A vertical axis sits in a folded cover. One cap closes the cover's top and another its bottom; both should be the same part. The caps also take the blow when the carriage overruns.

Measure from the front face of the axis's back plate and from its mid-width:
- The plate offers M3 clearance holes at 28 mm to each side, on one level at each end, 4 mm from the plate's edge. The cover ends level with the plate.
- The cover's inside is 77 mm wide and its front wall starts 60.5 mm out. Its corners have a 1.5 mm inner radius.
- An end stop with an M5 stud stands 21 mm to the right, 25.5 mm out. At the top it points down, at the bottom up. It passes on up to 400 N.
- At the top, a sheet guard hangs from the underside by two M3 screws, 14 mm to each side, 50 mm out.

The caps are visible. Number: 1,200 a year.

The stop's 400 N acts 25.5 mm from the plate: 10.2 N m, which tries to peel the cap off. With the screws in the middle of an 8 mm thickness, their lever to the cap's edge is 4 mm. The stop sits close to one of the two M3 screws, which then carries about 2.2 kN, within its strength. A thinner cap would shorten that lever.

The cap is an 8 mm block of aluminium 6061-T6, milled because it needs threads from several sides. White powder coating suits its visible place.

At 76.4 × 60.2 mm it stands 0.3 mm clear of the cover on three sides, so the cover slides on without scraping. The front corners are rounded to 2 mm to clear the cover's bends.

The M5 thread goes right through, so the stop can enter from above or below. That lets one part serve both ends; the guard's two blind threads simply stay empty at the bottom.

CAD program (build123d, mm):

```python
"""Z cap."""

from collections import namedtuple
from build123d import *

UP, DOWN, RIGHT, LEFT, BACK, FRONT = (Vector(v) for v in ((0, 0, 1), (0, 0, -1), (1, 0, 0), (-1, 0, 0), (0, 1, 0), (0, -1, 0)))
SIGNS = (-1, 1)
Thread = namedtuple("Thread", "pitch clear bore sink cone")
THREADS = {2.5: Thread(0.45, 2.9, 5, 3, 5.6), 3: Thread(0.5, 3.4, 6.5, 3.5, 6.72), 4: Thread(0.7, 4.5, 8, 4.5, 8.96), 5: Thread(0.8, 5.5, 10, 5.4, 11.2), 6: Thread(1, 6.6, 11, 6.5, 13.44), 8: Thread(1.25, 9, 14, 8.5, 17.92)}
SHEET = 1.5
SEAM = 0.3
BUFFER_STUD = 5
MODULE_W = 80
MODULE_D = 72
Z_PLATE_T = 10
CAP_T = 8
Z_PLATE_W = MODULE_W - 2 * SHEET
CAP_SCREW_U = 28
Z_RAIL_U = 21
Z_BUFFER_Y = -35.5
BLIND_SCREWS = [(s * 14, -60) for s in SIGNS]


def facing(point, way):
    return Location(Plane(origin=point, z_dir=way))


def block(xs, ys, zs, mode=Mode.ADD):
    with Locations(tuple(sum(ends) / 2 for ends in (xs, ys, zs))):
        Box(*(abs(b - a) for a, b in (xs, ys, zs)), mode=mode)


def about(size, middle=0):
    return middle - size / 2, middle + size / 2


def drilled(points, way, d, depth):
    with Locations(*(facing(p, way) for p in points)):
        Cylinder(d / 2, depth, align=(Align.CENTER, Align.CENTER, Align.MAX), mode=Mode.SUBTRACT)


def tapped(points, way, m, depth, blind=True):
    drilled(points, way, m, depth)
    if blind:
        drilled(points, way, m - THREADS[m].pitch, depth + 2 * THREADS[m].pitch)


def level(points, z):
    return [(x, y, z) for x, y in points]


def shifted(points, x, y):
    return [(a + x, b + y) for a, b in points]


deep = MODULE_D - SHEET - SEAM - Z_PLATE_T
with BuildPart() as cap:
    block(about(Z_PLATE_W - 2 * SEAM), (-deep, 0), about(CAP_T))
    fillet(cap.edges().filter_by(Axis.Z).group_by(Axis.Y)[0], 2)
    tapped([(s * CAP_SCREW_U, 0, 0) for s in SIGNS], BACK, 3, 9)
    tapped(level(shifted(BLIND_SCREWS, 0, Z_PLATE_T), -CAP_T / 2), DOWN, 3, 5.5)
    tapped([(Z_RAIL_U, Z_BUFFER_Y + Z_PLATE_T, CAP_T / 2)], UP, BUFFER_STUD, CAP_T, blind=False)

result = cap.part
```
